On a glass loader's tilting frame, the last arm sits outboard of the last hinge journal. This piece connects them. It is welded to the journal's 140 mm end face at 0. Two arm plates with 141 mm holes slide over it and are welded on between 766 and 912 mm. A plug closes the free end, which may reach 950 mm. Journal and plug have 12 mm spigots, turned to suit whatever bore is chosen. With the frame flat, the arm brings 3.4 kN of weight at 839 mm and 4.3 kN m of torque. This piece's twist may lower the arm's tip, 3,120 mm out, by no more than 15 mm. Yearly need: 50.

Stiffness governs, not strength. The journal and the arm plates call for a 140 mm outside diameter, so the wall is the main choice.

With 8 mm, 4.3 kN m over 839 mm twists the tube by 0.18°, and the arm's tip drops 10 mm. A 4 mm wall would let it drop 18 mm, beyond the limit. At the journal the 8 mm tube sees about 28 MPa in bending and 21 MPa in torsion, which S355 carries easily.

I take drawn precision tube, because it is true enough for the arm plates to slide on with 1 mm of play and for turned spigots to centre in its bore without machining. It is sawn square to 936 mm, which leaves about 25 mm beyond the outer arm plate. There are no holes or steps. It is painted with the welded frame.

CAD program (build123d, mm):

```python
"""End torque tube."""

from build123d import *

CHAIN_PITCH = 12.7
LONG_GAP, SHORT_GAP, MOTOR_DROP = [pitches * CHAIN_PITCH for pitches in (45, 31, 18)]  # between the loader's roller shafts, and from one down to its motor; the arms stand midway between shafts
SHAFT_YS = sorted([k * LONG_GAP for k in range(-4, 5)] + [s * (4 * LONG_GAP + k * SHORT_GAP) for s in (-1, 1) for k in (1, 2)])
ARM_YS = [(SHAFT_YS[k] + SHAFT_YS[k + 1]) / 2 for k in (2, 4, 6, 8, 10)]
SLIDE_YS = (ARM_YS[0] + 150, ARM_YS[3] + 150)
TORQUE_D = 140
TORQUE_WALL = 8
TORQUE_TO = 2580
JOURNAL_HALF = 65


def boss(d, at, way, length, mode=Mode.ADD):
    with Locations(Plane(at, z_dir=way)):
        Cylinder(d / 2, length, align=(Align.CENTER, Align.CENTER, Align.MIN), mode=mode)


def hole(d, at, way, depth):
    boss(d, at, way, depth, Mode.SUBTRACT)


def turned(profile, bore=0, grooves=(), holes=()):
    """A round piece about z; grooves are (diameter, lower edge, width)."""
    largest = max(d for d, _ in profile)
    with BuildPart() as piece:
        with BuildSketch(Plane.XZ):
            Polygon((bore / 2, profile[0][1]), *[(d / 2, z) for d, z in profile], (bore / 2, profile[-1][1]), align=None)
            for d, z, width in grooves:
                with Locations((d / 2, z)):
                    Rectangle(largest, width, align=(Align.MIN, Align.MIN), mode=Mode.SUBTRACT)
        revolve(axis=Axis.Z)
        for each in holes:
            hole(*each)
    return piece.part


def sleeve(d, bore, length):
    return turned([(d, 0), (d, length)], bore)


length = TORQUE_TO - SLIDE_YS[1] - JOURNAL_HALF

result = sleeve(TORQUE_D, TORQUE_D - 2 * TORQUE_WALL, length)
```
